Two disc magnets, spun under a hotplate, drag a stir bar round in the beaker above. The part asked for here holds them on the motor's hub.
- Datum: the hub's axis and its shoulder, 11 mm across. A 6 mm spigot rises from the shoulder. Its end is staked over the carrier, to a head 7.4 mm across and 0.7 mm high, which holds the carrier down and makes it turn with the hub.
- Magnets: 15 mm across, 8 mm high, 11.9 g each, centred 14 mm either side of the axis, with opposite poles up.
- Speed is up to 2,000 rpm. The magnets are cemented, but they must not fly out if the cement lets go.
- At assembly the rotor passes up through a 52 mm round opening and then runs just above it. Keep at least 1.5 mm clear all round.
- A tray at about the plate's heat, 250 °C, lies 3.2 mm above the magnets, so height is scarce.
- Every bit of field at the bar counts.
- Quantity: 20,000 a year.

I make the carrier of steel because it does two jobs. It holds the magnets, and it closes the field between their lower poles, which leaves more of it for the bar. It is stamped from 1.5 mm galvanised sheet.

At 2,000 rpm each magnet pulls outwards with 0.0119 x 0.014 x 209² = 7.3 N. Two pegs behind each one hold it if the cement fails, and its pull on the steel keeps it from tipping over them. They are half-sheared up out of the sheet, 3 mm across and 0.9 mm high, so they cost no extra part.  They stand 0.2 mm clear of the magnet, so it drops in easily.

The blank is 46 x 20 mm, with 3 mm corners centred on the pegs. It sweeps a 48.4 mm circle and clears the opening by 1.8 mm. The 6.06 mm hole fits the hub's spigot closely and keeps the magnets balanced about the axis.

The model, in CadQuery:

```python
"""Magnet carrier."""

import cadquery as cq

SPIGOT_D = 6
CARRIER = (46, 20, 3)
CARRIER_T = 1.5
PEG_D, PEG_H, PEGS = 3, 0.9, [(x, y) for x in (-20, 20) for y in (-7, 7)]  # keep the magnets from flying out

length, width, corner_r = CARRIER

carrier = (
    cq.Workplane("XY")
    .box(length, width, CARRIER_T, centered=(True, True, False))
    .edges("|Z")
    .fillet(corner_r)
    .faces(">Z")
    .workplane(origin=(0, 0, 0))
    .hole(SPIGOT_D + 2 * 0.03)
)

pegs = cq.Workplane("XY").pushPoints(PEGS).circle(PEG_D / 2).extrude(CARRIER_T + PEG_H)
pockets = cq.Workplane("XY").pushPoints(PEGS).circle(PEG_D / 2).extrude(PEG_H)

result = carrier.union(pegs).cut(pockets)
```
